A toggle clamp has two joints that each need a pin, 240 pins a year in all. In each joint an 8 mm thick lever or arm turns between two steel links.

- The middle piece holds a PTFE-lined bush, 6 mm bore and 8 mm long.
- The links are 3 mm thick and 12 mm wide. Their holes can be bored to suit the pin, which must not turn in them.
- The links must stay 8.1 mm apart, so that the middle piece has 0.1 mm of play. Nothing else spaces them.

Each joint carries 6 kN across the pin when the clamp is shut, and turns under load every time it is closed. Nothing may stand out beyond the outer faces of the links.

The pin has to be bearing, spacer and fastening at once, so it is turned with a shoulder at each end. The middle is 8.1 mm long and ground to 5.97 mm, to run in the 6 mm bush. The ends are 5 mm in diameter and 3 mm long and are pressed into the links. The shoulders, nearly 0.5 mm high, set the gap. The whole pin is 14.1 mm long, flush with the links.

Each end carries 3 kN in shear: 3,000 / 19.6 mm² = 153 MPa. Bending governs. With the load spread over the bush and the links as simple supports, the moment in the middle is 3,000 x (5.55 - 2) = 10.7 N m, or about 510 MPa in the 5.97 mm section. That rules out mild steel; 42CrMo4, bought tempered, takes it. Chamfers of 0.3 mm lead the ends into their holes.

The model, in CadQuery:

```python
"""Toggle pin."""

import cadquery as cq

RUN = 0.03
LINK_T = 3
LEVER_T = 8
PIN_D = 6
PIN_JOURNAL_D, PIN_END_D = PIN_D - RUN, 5  # the pins in the bushes are ground, and pressed in by their ends
TOGGLE_GAP = LEVER_T + 0.1


def make_toggle_pin():
    """Its shoulders space the links."""
    journal = cq.Workplane("XY").cylinder(TOGGLE_GAP, PIN_JOURNAL_D / 2)
    return (
        cq.Workplane("XY")
        .cylinder(TOGGLE_GAP + 2 * LINK_T, PIN_END_D / 2)
        .faces("<Z or >Z")
        .edges()
        .chamfer(0.3)
        .union(journal)
    )


result = make_toggle_pin()
```
